Hot security fog leaves a patrol robot through an outlet low in its front panel. Take the outlet's flat back as datum. A steel duct, 25 mm outside and 22 mm inside, arrives on the axis and ends 15 mm in front of the datum. The duct must slide out freely whenever the panel is removed, yet let no fog back into the body. The outlet passes a 100.4 mm hole in the panel, whose surface lies about 11 mm ahead of the datum. It rests on a plastic seat 4 mm thick, with holes for three M4 screws on a 60 mm circle. The robot's bumper reaches 48 mm ahead of the datum, and the outlet must stay behind that. Rain and knocks reach it. Fifty are made a year.

Heat and knocks rule out a printed piece, and every surface but the screw holes is round. It is turned from 6061 bar in two set-ups and painted.

The outside is 100 mm, for 0.2 mm of gap in the panel, and the piece is 34 mm long, so it ends 14 mm behind the bumper's front.

The duct enters a 25.4 mm socket, 15.5 mm deep, which leaves 0.5 mm of end play. A groove of 29 mm holds an O-ring with a 2.5 mm cord. The room is (29 − 25) / 2 = 2 mm, so the cord is squeezed by a fifth: it seals, and still lets the duct slide. The socket's mouth is chamfered to guide the duct in.

Beyond the socket the bore is 22 mm, like the duct's, so no step faces the flow. It then flares to 74 mm. Three M4 threads, 9 mm deep, open at the back.

The part in FreeCAD (millimetres):

```python
"""Nozzle."""

import math
import FreeCAD as App
import Part
from FreeCAD import Vector

NOZZLE_D = 100
NOZZLE_PCD = 60
NOZZLE_THREAD = 9
DUCT_D = 25
DUCT_GROOVE = (DUCT_D + 4, 3.3, 7)  # for an O-ring 25 x 2.5, squeezed by a fifth: diameter, width, depth in the socket


def circle(d, count, start=0):
    return [(d / 2 * math.cos(a), d / 2 * math.sin(a)) for a in (math.radians(start + 360 * k / count) for k in range(count))]


def rod(d, z0, z1, x=0, y=0):
    return Part.makeCylinder(d / 2, z1 - z0, Vector(x, y, z0))


def half_section(outside, inside):
    """What a turned piece is revolved from: diameters and heights, both lists rising."""
    points = [Vector(d / 2, 0, z) for d, z in outside + inside[::-1]]
    return Part.Face(Part.makePolygon(points + points[:1]))


NOZZLE_HOLES = circle(NOZZLE_PCD, 3, 90)
NOZZLE_OUT = [(NOZZLE_D - 1, 0), (NOZZLE_D, 0.5), (NOZZLE_D, 26), (NOZZLE_D - 12, 34)]
NOZZLE_IN = [(DUCT_D + 3, 0), (DUCT_D + 0.4, 1.3), (DUCT_D + 0.4, 15.5), (22, 15.5), (22, 20), (70, 30), (74, 34)]


def duct_groove():
    d, width, deep = DUCT_GROOVE
    return rod(d, deep - width / 2, deep + width / 2)


part = half_section(NOZZLE_OUT, NOZZLE_IN).revolve(Vector(0, 0, 0), Vector(0, 0, 1), 360)
part = part.cut([duct_groove()] + [rod(4, 0, NOZZLE_THREAD, x, y) for x, y in NOZZLE_HOLES])

result = part
Part.show(result)
```
